Two steel levers turn together on one pivot in a window regulator, and this part joins them 55 mm from that pivot. It also holds the hook of the spring that helps lift the glass.

Datum: the upper face of the top lever. The levers are 3 mm thick each and lie in contact, with 6 mm holes in line. Under the lower one is a flat-bottomed recess, 23 mm across and 2.3 mm deep; anything below the recess would scrape.

The spring's hook has an inside radius of 5.4 mm. Its strip is 15 mm wide and stands between 0.4 and 15.4 mm above the datum. The hook must not slip off.

The levers pass about 1,090 N across the joint, and the hook pulls sideways with up to about 210 N. The joint has to stay tight for life in a damp door. 20,000 a year.

One headed stud, riveted through both levers, does both jobs. It is cold-heading steel C10C, headed from wire with its tail extruded, then zinc plated; the tail stays soft enough to rivet.

The body is 10 mm across, which leaves the 5.4 mm hook radius 0.4 mm of play, and its shoulder clamps the upper lever. It is 15.8 mm long, so the strip has 0.4 mm free under the head. The head is 14 mm across and 2 mm thick and keeps the hook on.

The 5.8 mm tail passes through 6 mm of sheet. Shear is 1,090 N / 26.4 mm² = 41 MPa. The hook pulls 7.9 mm above the lever; even if the tail took all of that bending, it would see 210 × 7.9 / 19.2 = 86 MPa.

The riveted end is 9 mm across and 1.5 mm high, so it stays 0.8 mm inside the recess.

The model, in CadQuery:

```python
"""Spring stud."""

import cadquery as cq

BOSS_H = 1
SHEET_T = 3
SEAT_RELIEF = 0.3  # gap between the levers, except round this stud, where the lower one is raised to meet the upper
SECTOR_Z = BOSS_H
SECTOR_TOP = SECTOR_Z + SHEET_T
ARM_Z = SECTOR_TOP + SEAT_RELIEF
ARM_TOP = ARM_Z + SHEET_T
TAIL_RISE = 2
STUD_HOLE_D = 6
TAIL_TOP = ARM_TOP + TAIL_RISE
RIVET_PLAY = 0.2
END_PLAY = 0.4
PIVOT_FLANGE_H = 2
STUD_UPSET_D, UPSET_H = 9, 1.5
SPRING_STUD_D, SPRING_STUD_HEAD_D, STUD_HEAD_H = 10, 14, 2
STRIP_W = 15
SPIRAL_Z = ARM_TOP + END_PLAY + PIVOT_FLANGE_H


def rounded(body, x, z, radius):
    """Round the circular edge of radius x at height z."""
    return (
        body.edges("%CIRCLE")
        .filter(lambda e: abs(e.radius() - x) < 1e-3 and abs(e.Center().z - z) < 1e-3)
        .fillet(radius)
    )


def shoulder_rivet(grip, body_d, body_l, head_d, crown_r):
    """A headed stud with its shoulder on z = 0, and its tail upset behind the grip."""
    tail, upset, top = (STUD_HOLE_D - RIVET_PLAY) / 2, STUD_UPSET_D / 2, body_l + STUD_HEAD_H
    stud = (
        cq.Workplane("XZ")
        .polyline([(0, -grip - UPSET_H), (upset, -grip - UPSET_H), (upset, -grip), (tail, -grip),
                   (tail, 0), (body_d / 2, 0), (body_d / 2, body_l), (head_d / 2, body_l),
                   (head_d / 2, top), (0, top)])
        .close()
        .revolve(360, (0, 0, 0), (0, 1, 0))
    )
    stud = rounded(stud, upset, -grip - UPSET_H, 0.8)
    stud = rounded(stud, body_d / 2, 0, 0.2)
    stud = rounded(stud, body_d / 2, body_l, 0.2)
    stud = rounded(stud, head_d / 2, body_l, 0.3)
    return rounded(stud, head_d / 2, top, crown_r)


body_l = SPIRAL_Z + STRIP_W + END_PLAY - TAIL_TOP

result = shoulder_rivet(2 * SHEET_T, SPRING_STUD_D, body_l, SPRING_STUD_HEAD_D, 1)
```
